During assembly of a gripper, the cam must not drop off the jaws' hooks when the unit is turned over. A plate on the front of the guide prevents this. Datum: centre of the guide's front face, angles from jaw 1.

- Guide: 28 mm pocket in the middle; M2.5 threads at radius 21, at 32/152/272°.
- Cam: its front is 7.0 mm below the datum when seated, and it leaves the hooks if it rises 7.1 mm.
- Jaws at 0/120/240°: webs 8 mm wide stand up through the plate from radius 12.5 outward and move 4 mm outward. Inside that radius their noses pass 0.3 mm below the datum.
- Mounting screws with 7 mm heads go in from the front at radius 22, at 60/180/300°.
- A rubber cover's folds hang to 1.8 mm above the datum and may touch the plate.
- Load: the cam's weight and handling.
- 1,000 a year.

The load is only handling, so the shape can stay flat: 1 mm stainless 304, laser-cut without tooling. It is tumbled afterwards, because a burr would cut the rubber folds 0.8 mm above it.

Lying flat on the guide, the plate stops the cam after 7.0 mm, just before the hooks let go at 7.1.

The disc is 50 mm across. Three notches, 9 mm wide, open outward for the jaws' webs and leave 0.5 mm on each side. They begin at radius 12, so the closed webs keep 0.5 mm there too, and the middle stays whole over the cam. Three more notches, also 9 mm wide, let the mounting screws' heads through with the plate in place. The M2.5 screws get 2.9 mm holes. Corners are rounded to 0.8 mm.

The model, in build123d:

```python
"""End plate."""

import math
from build123d import *

JAWS = 3
BOLT_R = 22  # bolt circle 44
THROUGH_ANGLE = 60
MOUNT_BORE = 8
PAD_R = 12.5
PAD_L = 20
PAD_W = 8
PLATE_D, PLATE_T, PLATE_ROOM, PLATE_ROUND = 50, 1, 0.5, 0.8
PLATE_SCREW_R, PLATE_SCREW_ANGLE, PLATE_HOLE = 21, 32, 2.9
ON_BASE = (Align.CENTER, Align.CENTER, Align.MIN)

with BuildPart() as plate:
    Cylinder(PLATE_D / 2, PLATE_T, align=ON_BASE)
    with BuildSketch():
        with PolarLocations(PAD_R - PLATE_ROOM, JAWS):  # the jaws' webs run in these notches
            Rectangle(PAD_L, PAD_W + 2 * PLATE_ROOM, align=(Align.MIN, Align.CENTER))
        with PolarLocations(BOLT_R + MOUNT_BORE / 2, JAWS, THROUGH_ANGLE):  # these clear the mounting screws
            SlotCenterToCenter(MOUNT_BORE, MOUNT_BORE + 2 * PLATE_ROOM)
    extrude(amount=PLATE_T, mode=Mode.SUBTRACT)
    fillet(plate.edges().filter_by(Axis.Z).filter_by(lambda e: abs(math.hypot(e.center().X, e.center().Y) - BOLT_R) > 1), PLATE_ROUND)
    with PolarLocations(PLATE_SCREW_R, JAWS, PLATE_SCREW_ANGLE):
        Hole(PLATE_HOLE / 2)

result = plate.part
```
